- Spreads the load of a hood post onto a sprayer's engine base, and lets the post be removed.
- Datum: the post's centre line. The post is a 30 mm square tube, closed at its top.
- The base is a flat 4 mm plate with M8 threads 30 mm before and behind the centre line. Bolts go in from above, with a socket of 20 mm outside diameter.
- Loads: 1.3 kN down when someone leans on the hood's front edge; 300 N up when the frame is pulled.
- Vibration from a single-cylinder engine; wash water.
- 400 a year.

Downward load passes straight through to the base, so lifting sets the thickness. Each bolt then holds 150 N, 15 mm from the post's face: 150 x 15 / 112 mm³ = 20 MPa in 4 mm of S235. That is also a sound thickness for welding to the tube.

The plate is 86 x 42 mm. Across, it stands 6 mm outside the post on each side, which leaves a ledge for the weld. Lengthwise, the 9 mm bolt holes are 30 mm from the centre, so a 20 mm socket still has 5 mm between itself and the post for the weld.

Welded on, the plate would seal the tube, and trapped air would blow through the weld and expand in the coating oven. A 6 mm hole in the middle vents it. The piece is flat, cut by laser in one pass.

CAD program (CadQuery, mm):

```python
"""Post foot."""

import cadquery as cq

SIDES = (-1, 1)  # before and behind the post
CLEAR = {3: 3.4, 4: 4.5, 5: 5.5, 6: 6.6, 8: 9, 10: 11, 12: 13, 16: 17}  # clearance holes, ISO 273
SPINE = 30
TAB_T = 4
POST_BOLT = 30

foot = (
    cq.Workplane("XY")
    .rect(2 * POST_BOLT + 26, SPINE + 12)
    .extrude(TAB_T)
    .edges("|Z")
    .fillet(5)
)

holes = (
    cq.Workplane("XY")
    .pushPoints([(s * POST_BOLT, 0) for s in SIDES])
    .circle(CLEAR[8] / 2)
    .extrude(TAB_T)
)
vent = cq.Workplane("XY").circle(6 / 2).extrude(TAB_T)  # vent

result = foot.cut(holes).cut(vent)
```
